The steel core of a tractor's handlebar needs a housing that hides it and holds the driver's instruments. The datum is the centre of a 100 mm flange, with heights toward the driver. On the flange lies a disc 94.6 mm in diameter and 8 mm thick. Two steel cheeks rise from it, 30 mm either side, to a 30 mm tube that crosses 120 mm up and 104 mm below the centre; its arms leave sideways, rising 12°. The tube, cheeks and disc are already one weldment. A lid 4 mm thick will carry a 52 mm display, an emergency stop 28 mm above the centre that reaches 47 mm back from the lid's face, and a horn button, and needs four M4 threads. The steel takes all driving loads; the housing sees knocks, spray and sun. Only 60 a year are wanted, with no money for a mould.

A hollow shape with a round barrel, a flat case and slanted openings would need a costly mould, and 60 a year cannot pay for one. Printed in black PA12 powder it needs no tooling and no supports inside.

The core is already welded, so the housing must pass over it. It slides on from the flange end, and two slots in the case, open toward the lid, run past the tube's arms until they seat on them.

The barrel widens from 100 to 108 mm over 96.5 mm. The case is 124 mm wide, 188 mm tall and 46 mm deep, 43 mm of it inside. The emergency stop reaches 43 mm below the lid, and its contacts hang over the open barrel, which leaves room for them and their wires. Walls are about 3 mm, and 2.4 mm at the barrel's mouth, enough for a cover that carries no driving load. The barrel stands 1.5 mm off the flange and clears the disc by 0.3 mm all round, so that the steel parts seat on each other first. A gap of 0.3 mm to the flange would be too small for that: over 104 mm a powder print can stray by 0.3 mm, and the welded tube's height by some 0.5 mm more, so the flange could meet the nylon before the disc. Together they take up 0.8 mm, which leaves 0.7 mm open.

A 6 mm hole through the middle of the bottom wall, 105 mm up from the flange, drains the housing at its lowest point. Its joints are not sealed, and the head leans back 22°, so without the hole spray that gets in could stand about 15 mm deep along the bottom of the case, round the steel tube.

Four 12 mm posts have 5 mm holes for heat-set M4 inserts, since threads in the nylon would wear.

The model, in build123d:

```python
"""Control head. A cover that carries no load: it slides over the foot, and its lid clamps it to the handlebar."""

import math
from build123d import *

Z = Vector(0, 0, 1)
SIDES = (1, -1)  # the driver's right, left
ON_BASE = (Align.CENTER, Align.CENTER, Align.MIN)
FLOOR = 8
HEAD_D = 100
BARREL_L, CASE_X, CASE_UP, CASE_DOWN, CASE_DEPTH, HEAD_WALL, HEAD_SKIN = 98, 62, 66, 122, 46, 4, 3
CASE_CROWN_R, CASE_CORNER_R = 220, 24
GRIP_D = 30
GRIP_OUT = 120
BAR_Y = -104
BAR_RISE = 12
CHEEK_X = 30
FOOT_D = 94.6
DRAIN_D, DRAIN_Z = 6, 105  # at the lowest point inside, since the head leans back
HEAD_LID_SCREWS = [(s * x, y) for s in SIDES for x, y in ((45, 48), (50, -62))]


def spot(at, way=Z, x=None):
    """The place at a point whose z axis points that way."""
    return Location(Plane(origin=Vector(at), x_dir=x, z_dir=Vector(way)))


def boss(at, way, d, length, mode=Mode.ADD):
    with Locations(spot(at, way)):
        Cylinder(d / 2, length, align=ON_BASE, mode=mode)


def pierce(places, d, depth):
    """Holes that go in at each place, against its z axis."""
    with Locations(*places):
        Cylinder(d / 2, depth, align=(Align.CENTER, Align.CENTER, Align.MAX), mode=Mode.SUBTRACT)


def turned(profile, mode=Mode.ADD, axis=Axis.Z):
    """Revolves a half section of (radius, height) corners; a third number breaks that corner by so much."""
    points = []
    for before, here, after in zip(profile[-1:] + profile[:-1], profile, profile[1:] + profile[:1]):
        corner = Vector(here[:2])
        points += [corner + (Vector(p[:2]) - corner).normalized() * here[2] for p in (before, after)] if len(here) > 2 else [corner]
    plane = Plane(origin=axis.position, z_dir=axis.direction)
    revolve(Face(Wire.make_polygon([plane.from_local_coords((p.X, 0, p.Y)) for p in points])), axis, mode=mode)


BAR_SLOPE = math.tan(math.radians(BAR_RISE))


def head_outline(inset=0):
    with BuildSketch() as outline:
        with Locations((0, inset - CASE_DOWN)):
            Rectangle(2 * (CASE_X - inset), CASE_CROWN_R, align=(Align.CENTER, Align.MIN))
        with Locations((0, CASE_UP - CASE_CROWN_R)):
            Circle(CASE_CROWN_R - inset, mode=Mode.INTERSECT)
        fillet(outline.vertices(), CASE_CORNER_R - inset)
    return outline.sketch


def bar_crossings(z):
    """Where the handlebar runs out through the case: z along its arm, x toward the driver."""
    return [spot((s * CHEEK_X, BAR_Y + CHEEK_X * BAR_SLOPE, z), (s, BAR_SLOPE, 0), Z) for s in SIDES]


back, lift, mouth = BARREL_L + CASE_DEPTH, 1.5, FOOT_D / 2 + 0.3  # lift keeps the nylon off the flange, so that the steel seats first
with BuildPart() as head:
    extrude(head_outline().moved(Location((0, 0, BARREL_L))), CASE_DEPTH)
    fillet(head.edges().group_by(Axis.Z)[0], 7)
    turned([(0, lift), (HEAD_D / 2, lift), (HEAD_D / 2 + 4, BARREL_L), (0, BARREL_L)])
    with BuildPart(mode=Mode.SUBTRACT) as room:
        extrude(head_outline(HEAD_SKIN).moved(Location((0, 0, BARREL_L + HEAD_SKIN))), CASE_DEPTH)
        fillet(room.edges().group_by(Axis.Z)[0], 7 - HEAD_SKIN)
        turned([(0, 0), (mouth, 0), (mouth, FLOOR), (HEAD_D / 2 + 4 - HEAD_SKIN, BARREL_L + HEAD_WALL), (0, BARREL_L + HEAD_WALL)])
    with Locations(*bar_crossings(GRIP_OUT)):
        Cylinder(GRIP_D / 2, CASE_X, align=ON_BASE, mode=Mode.SUBTRACT)
        Box(CASE_DEPTH, GRIP_D + 0.4, CASE_X, align=(Align.MIN, Align.CENTER, Align.MIN), mode=Mode.SUBTRACT)
    for x, y in HEAD_LID_SCREWS:
        boss((x, y, BARREL_L + 1), Z, 12, CASE_DEPTH - 1)
    pierce([spot((x, y, back)) for x, y in HEAD_LID_SCREWS], 5, 11)  # heat-set inserts
    pierce([spot((0, -CASE_DOWN - 1, DRAIN_Z), (0, -1, 0))], DRAIN_D, 3 * HEAD_SKIN)  # drain

result = head.part
```
